- Two of these, thrown opposite ways, turn a reducer's output by rolling inside a ring of pins. Both should be the same piece.
- Ring: forty 6 mm pins on a 140 mm circle. The disc's centre orbits the main axis at 1.3 mm and must creep back one lobe per orbit.
- Three cranks, 39.375 mm out and 120° apart, drive it through 6 mm rollers on 30 mm eccentrics.
- Midway between them pass three posts that don't orbit: wedges with flanks at 30° to their centre line, meeting 15 mm from the main axis, backs at radius 57, corners of 6 mm.
- A 22 mm pinion nose stands on the main axis.
- The two discs share 22 mm of width.
- Worst load on each: 1,960 N m, with up to 30 kN at a crank.
- Grease lubrication.
- 16,000 a year.

One lobe fewer than the pins gives 39. The outline is a shortened epicycloid, with 0.02 mm free at tip and root for grease and only 0.001 mm on the flanks, which set the backlash.

The rollers run straight in 42 mm bores, so the disc is 100Cr6, hardened all through. It is forged with its holes and milled; after hardening, faces, bores and lobes are ground.

The windows follow the posts with 1.8 mm of room, which leaves 0.5 mm at full throw. The thinnest web, beside a crank bore, is 4.4 mm. The 26 mm eye clears the pinion nose by 0.7 mm. A width of 10.9 mm leaves 0.2 mm of play for the pair.

The lobes stand a quarter pitch off the bores. Turned over, the disc is half a pitch different, as the opposite throw needs. A dimple marks the outward face.

CAD program (build123d, mm):

```python
"""Cycloid disc."""

import math
from build123d import *

FINE_EDGE = 0.3
MODULE = 1.25
GEAR_TEETH = 48
PINION_TEETH = 15  # shift +0.3; it comes with the motor
CRANKS = 3
CRANK_R = MODULE * (GEAR_TEETH + PINION_TEETH) / 2
PINS = 40
PIN_D = 6
PIN_CIRCLE = 140
PIN_ZONE = 22  # between the case's two shoulders
END_PLAY = 0.1  # of pins and discs
THROW = 1.3
LOBES = PINS - 1
LOBE_PHASE = 90 / LOBES  # a quarter pitch off the crank bores: turned over, one disc is the other
LOBE_CIRCLE_RELIEF, LOBE_PIN_RELIEF = 0.06, -0.041  # 0.02 free for grease at tip and root, 0.001 on the flanks
DISC_WIDTH = PIN_ZONE / 2 - END_PLAY
DISC_BORE = 42  # raceway of the eccentric's rollers
DISC_EYE = 26  # orbits round the pinion's nose
FACE_MARK_R, FACE_MARK_ANGLE, FACE_MARK_DEPTH = 57, 30, 0.5  # on the face that looks away from the other disc
WINDOW_ROOM = THROW + 0.5  # round the posts
POST_APEX, POST_R, POST_HALF_ANGLE, POST_CORNER = 15, 57, 30, 6  # radii of the flanks' meeting point and of the back
POST_ANGLE = 180 / CRANKS  # midway between the cranks
MARK_D = 3
UP = (Align.CENTER, Align.CENTER, Align.MIN)


def polar(r, angle):
    return r * math.cos(math.radians(angle)), r * math.sin(math.radians(angle))


def mouths(part, d, *heights):
    """The edges of all holes of one diameter at these heights."""
    return [e for e in part.edges().filter_by(GeomType.CIRCLE) if abs(2 * e.radius - d) < 1e-3 and any(abs(e.arc_center.Z - z) < 1e-3 for z in heights)]


CRANK_ANGLES = [360 * k / CRANKS for k in range(CRANKS)]
CRANK_SPOTS = [polar(CRANK_R, a) for a in CRANK_ANGLES]


def lobe_point(angle, out=0.0):
    """The disc's outline at this angle from a root, or a point that far out from it: a shortened epicycloid less the pin."""
    t, r = math.radians(angle), PIN_CIRCLE / 2 - LOBE_CIRCLE_RELIEF
    whirl, whirls = complex(math.cos(t), math.sin(t)), complex(math.cos(PINS * t), math.sin(PINS * t))
    normal = r * whirl - THROW * PINS * whirls
    p = r * whirl - THROW * whirls - (PIN_D / 2 + LOBE_PIN_RELIEF - out) * normal / abs(normal)
    p *= complex(*polar(1, LOBE_PHASE))
    return p.real, p.imag


def post_outline(room=0.0):
    """A carrier post about +x: a wedge with a round back and round corners. With room: the disc's window round it."""
    with BuildSketch() as post:
        Circle(POST_R)
        with Locations((POST_APEX, 0)):
            Polygon((0, 0), polar(POST_R, -POST_HALF_ANGLE), polar(POST_R, POST_HALF_ANGLE), align=None, mode=Mode.INTERSECT)
        fillet(post.vertices(), POST_CORNER)
        if room:
            offset(amount=room)
    return post.sketch


# Lobed plate with three raceways and three windows about its middle plane, z = 0
window = post_outline(WINDOW_ROOM)
pitch = 360 / LOBES
spread = [math.sinh(k / 8) / math.sinh(2) / 2 for k in range(-16, 17)]  # from tip to tip, closer together in the root
with BuildPart() as disc:
    with BuildSketch():
        with BuildLine():
            for a in (k * pitch for k in range(LOBES)):
                Spline(*(lobe_point(a + pitch * s) for s in spread))
        make_face()
        Circle(DISC_EYE / 2, mode=Mode.SUBTRACT)
        with Locations(*CRANK_SPOTS):
            Circle(DISC_BORE / 2, mode=Mode.SUBTRACT)
        with PolarLocations(0, CRANKS, POST_ANGLE):
            add(window, mode=Mode.SUBTRACT)
    extrude(amount=DISC_WIDTH / 2, both=True)
    chamfer(mouths(disc, DISC_BORE, -DISC_WIDTH / 2, DISC_WIDTH / 2), FINE_EDGE)
    with Locations((*polar(FACE_MARK_R, FACE_MARK_ANGLE), -DISC_WIDTH / 2)):
        Cylinder(MARK_D / 2, FACE_MARK_DEPTH, align=UP, mode=Mode.SUBTRACT)

result = disc.part
```
